At one end of a roller brush, this part holds the roller's bearing, the motor and the hood. From the roller's axis, x forwards and z up, the oval bearing has M6 screws at x = ±26.5 round a 15 mm shaft. The motor lies at z = 110, with a 32 mm pilot and M5 screws 29 mm to each side and below; it must shift by 5 mm to tighten a belt that pulls with up to 520 N. A beam ends here with M6 threads at (-73.3, 70) and (-73.3, 84), and a guard arm takes M5 screws at (54.3, -2.8) and (35.8, 48). The 1.2 mm hood's outside runs through (-82, 62), (-82, 105), (-24, 145), (20, 145), (74, 90) and (100, -40), and is screwed to this part's rim. A belt cover needs four M4 threads. Nothing may hang lower than z = -60. It is wet; 30 a year.

Everything bolts to one plane or to its rim, so I laser-cut a plate from 8 mm 6061 and anodise it. The thickness comes from the rim: six M4 threads run into the edge for the hood and keep 2 mm of metal on either side.

The outline follows the inside of the hood and closes below at z = -50, 10 mm inside the limit. The shaft passes an 18 mm hole, and the bearing's two M6 threads lie beside it. For the motor there are four upright slots, one 32.5 mm wide for its pilot and three 6 mm wide for its screws. Each gives the 5 mm of travel, so the belt needs no idler. Two 6.6 mm holes meet the beam's end. The guard arm and the belt cover screw straight into threads in the plate, so no loose nuts lie behind the belt.

The model, in build123d:

```python
"""Drive end plate, drawn flat: the brief's z is y here, and the roller's axis lies at x = 522, y = 80."""

import math
from build123d import *

SHEET = 1.5
BEND_R = 2
BRUSH_X = 522
BRUSH_D = 160
BRUSH_Z = BRUSH_D / 2
HOOD_X, BEAM_Z = 440, 142
HOOD_T = 1.2
HOOD_PROFILE = [(HOOD_X, BEAM_Z), (HOOD_X, 185), (498, 225), (542, 225), (596, 170), (622, 40)]
END_T = 8
END_LOWER = [(590, 30), (494, 30), (454, 76)]  # the end plates' corners below the hood
GUARD_AT, GUARD_LEAN = (592, 34), 20  # a guard arm runs down each end plate to a wheel
GUARD_SCREWS_AT = (46, 100)
END_SCREWS = [(1, 16), (1, 56), (2, 20), (3, 36), (4, 30), (4, 100)]  # face of the hood, distance along it
BEAM_W, BEAM_H = 15, 30
BEAM_X, BEAM_TOP = HOOD_X + HOOD_T, BEAM_Z + BEAM_H
BEAM_SCREW_Z = (BEAM_Z + 8, BEAM_TOP - 8)
JOURNAL_D = 15
FLANGE_BOLTS = 53
BELT_PITCH = 5
BELT_TEETH = 68
PULLEY_TEETH = 24
BRUSH_MOTOR_Z = BRUSH_Z + (BELT_TEETH - PULLEY_TEETH) * BELT_PITCH / 2
BRUSH_MOTOR_PILOT, BRUSH_MOTOR_PCD = 32, 58  # its three screws stand clear of pulley and belt
BELT_SHIFT = 5  # the motor slides in slots to tighten the belt
COVER_SCREWS = [(476, 186), (582, 148), (570, 44), (474, 108)]
END_TAP = 10
CLEAR = {2: 2.4, 3: 3.4, 4: 4.5, 5: 5.5, 6: 6.6, 8: 9, 12: 13.5}  # clearance holes
PITCH = {2: 0.4, 3: 0.5, 4: 0.7, 5: 0.8, 6: 1, 7: 1, 8: 1.25, 12: 1.75}  # metric coarse threads
X = Vector(1, 0, 0)
Z = Vector(0, 0, 1)
UP = (Align.CENTER, Align.CENTER, Align.MIN)
CUT = Mode.SUBTRACT


def facing(at, way):
    """A place whose z points along way."""
    return Plane(Vector(at), z_dir=way).location


def polar(r, angle, about=(0, 0)):
    return about[0] + r * math.cos(math.radians(angle)), about[1] + r * math.sin(math.radians(angle))


def bearing_of(point, centre):
    return math.degrees(math.atan2(point[1] - centre[1], point[0] - centre[0]))


def bolt_circle(d, count, first=0, about=(0, 0)):
    return [polar(d / 2, first + 360 * k / count, about) for k in range(count)]


def boss(points, d, length, way=Z, mode=Mode.ADD):
    with Locations(*(facing(p, way) for p in points)):
        Cylinder(d / 2, length, align=UP, mode=mode)


def holes(points, d, depth, way=Z):
    boss(points, d, depth, way, CUT)


def tapped(points, d, depth, way=Z):
    """Blind threads, the core drilled three pitches deeper."""
    holes(points, d, depth, way)
    holes(points, d - PITCH[d], depth + 3 * PITCH[d], way)


def rounded(points, radius=0):
    """A polygon with rounded corners; a third number is that corner's own radius."""
    with BuildSketch() as sketch:
        turning = sum(a[0] * b[1] - a[1] * b[0] for a, b in zip(points, points[1:] + points[:1]))
        Polygon(*(p[:2] for p in points[::1 if turning > 0 else -1]), align=None)
        for p in points:
            if r := p[2] if len(p) > 2 else radius:
                fillet(sketch.vertices().sort_by_distance((*p[:2], 0))[0], r)
    return sketch.sketch


def slot(start, end, width):
    """A sketch of a slot between two centres."""
    with BuildSketch() as sketch:
        with Locations(Vector(start) / 2 + Vector(end) / 2):
            SlotCenterToCenter(math.dist(start, end), width, rotation=bearing_of(end, start))
    return sketch.sketch


def flats(profile, sheet=SHEET):
    """For a section given by its outer face, the metal on the right: each flat's plane and length, and the turn after it (right is positive)."""
    points = [Vector(0, *p) for p in profile]
    ways = [(b - a).normalized() for a, b in zip(points, points[1:])]
    turns = [math.degrees(math.atan2(b.cross(a).X, a.dot(b))) for a, b in zip(ways, ways[1:])] + [0]
    back = [0] + [(BEND_R + sheet * (t > 0)) * math.tan(math.radians(abs(t) / 2)) for t in turns]
    return [(Plane(a + way * back[k], x_dir=X, z_dir=X.cross(way)), (b - a).length - back[k] - back[k + 1], turns[k])
            for k, (a, b, way) in enumerate(zip(points, points[1:], ways))]


def facet(outline, k):
    """Side k of an outline: its place (x along it, y inwards), its length, and the mitres at its ends."""
    points = [Vector(outline[(k + i) % len(outline)]) for i in (-1, 0, 1, 2)]
    before, way, after = (b - a for a, b in zip(points, points[1:]))
    mitres = [math.tan(math.radians(way.get_angle(other) / 2)) for other in (before, after)]
    return Plane((points[1] + points[2]) / 2, x_dir=way, z_dir=Z).location, way.length, mitres


def inset(outline, d):
    corners = [facet(outline, k) for k in range(len(outline))]
    return [tuple((place * Pos(-length / 2 + d * mitres[0], d, 0)).position)[:2] for place, length, mitres in corners]


BEAM_MIDDLE = BEAM_X + BEAM_W / 2
BEAM_END_HOLES = [(BEAM_MIDDLE, z) for z in BEAM_SCREW_Z]
HOOD_FLATS = [plane for plane, _, _ in flats(HOOD_PROFILE, HOOD_T)]


def end_outline(smaller=0):
    """The inside of the hood, closed round the roller's axis."""
    ends = [(p.from_local_coords((0, s, -HOOD_T))) for p, s in ((HOOD_FLATS[0], 0), (HOOD_FLATS[-1], flats(HOOD_PROFILE, HOOD_T)[-1][1]))]
    under_hood = inset(HOOD_PROFILE[::-1], HOOD_T)[-2:0:-1]
    corners = [(ends[0].Y, ends[0].Z - 4), *under_hood, (ends[1].Y, ends[1].Z), *END_LOWER][::-1]
    return rounded(inset(corners, smaller), 8 - smaller)


UNDER_HOOD = [(HOOD_FLATS[flat].from_local_coords((0, along, -HOOD_T)), HOOD_FLATS[flat].z_dir) for flat, along in END_SCREWS]
END_TAPS = [(Vector(p.Y, p.Z, END_T / 2), Vector(way.Y, way.Z, 0)) for p, way in UNDER_HOOD]
FLANGE_TAPS = bolt_circle(FLANGE_BOLTS, 2, 0, (BRUSH_X, BRUSH_Z))
BRUSH_MOTOR_SCREWS = [polar(BRUSH_MOTOR_PCD / 2, angle, (BRUSH_X, BRUSH_MOTOR_Z)) for angle in (0, 180, 270)]
GUARD_TAPS = [polar(along, 90 + GUARD_LEAN, GUARD_AT) for along in GUARD_SCREWS_AT]
AXLE_HOLE = JOURNAL_D + 3


def end_plate():
    extrude(end_outline(), END_T)
    holes([(BRUSH_X, BRUSH_Z)], AXLE_HOLE, END_T)
    holes(FLANGE_TAPS, 6, END_T)  # M6
    holes(GUARD_TAPS, 5, END_T)  # M5
    holes(BEAM_END_HOLES, CLEAR[6], END_T)
    for point, way in END_TAPS:
        tapped([point], 4, END_TAP, -way)


with BuildPart() as part:
    end_plate()
    for (x, z), width in [((BRUSH_X, BRUSH_MOTOR_Z), BRUSH_MOTOR_PILOT + 0.5), *((p, 6) for p in BRUSH_MOTOR_SCREWS)]:
        extrude(slot((x, z - BELT_SHIFT / 2), (x, z + BELT_SHIFT / 2), width), END_T, mode=CUT)
    holes(COVER_SCREWS, 4, END_T)  # M4

result = part.part
```
